Requirements for a piece that ties two short parallel links together at one of their pins, in the arm of a hand-guided lifter:

- The links are 8 mm plates with 24 mm reamed holes, and their inner faces must stay 32 mm apart.
- A 20 mm ground pin runs through both. It turns with the links.
- Outside each link a steel ring, 34 mm across, bears on this piece and passes the clamp on to a ball bearing. The two rings stand 48.6 mm apart.
- Screws in the pin's ends clamp the stack with up to 15 kN. The links themselves must stay out of that clamp.
- The pivot carries up to 14 kN across the pin.

It is not taken apart in service. We need 120 a year.

The piece has to hold the links square and take the clamp past them. I turn it in one piece from free-cutting steel. A 28 mm middle, 32 mm long, sets the gap, and the links press onto 24.04 mm ends against its shoulders. Welding would hold them too, but could pull the pair out of line.

Each end is 8.3 mm long, so it stands 0.3 mm proud of its 8 mm link. The outer rings therefore press on the spacer and leave the links free. After its chamfers the end face still has 95 mm², which gives 158 MPa at 15 kN.

Each link passes on half of the 14 kN over 24 × 8 mm, a mild 36 MPa. The 20.1 mm bore lets the ground pin slide in after pressing.

CAD program (OpenSCAD, mm):

```openscad
// Link spacer.

$fn = 96;

lead = 0.3;  // lead-in chamfer
PRESS = 0.04;  // the ends' oversize in the links' holes
BUSH_RUN = 0.1;
PIN_D = 20;
FORK_T = 8;
BUSH_FLANGE = 30;
SHORT_IN = 16;
BUSH_D = 24;

SHORT_PLAY = 0.3;
d = BUSH_D + PRESS;
bore = PIN_D + BUSH_RUN;
end = FORK_T + SHORT_PLAY;

// Half section of a turned piece; every outer corner gets a lead-in.
module half_section() {
    r_in = bore / 2;
    r_end = d / 2;
    r_mid = (BUSH_FLANGE - 2) / 2;
    top = SHORT_IN + end;

    polygon([
        [r_in + lead, -top],
        [r_end - lead, -top],
        [r_end, -top + lead],
        [r_end, -SHORT_IN],
        [r_mid - lead, -SHORT_IN],
        [r_mid, -SHORT_IN + lead],
        [r_mid, SHORT_IN - lead],
        [r_mid - lead, SHORT_IN],
        [r_end, SHORT_IN],
        [r_end, top - lead],
        [r_end - lead, top],
        [r_in + lead, top],
        [r_in, top - lead],
        [r_in, -top + lead]
    ]);
}

rotate_extrude() half_section();
```
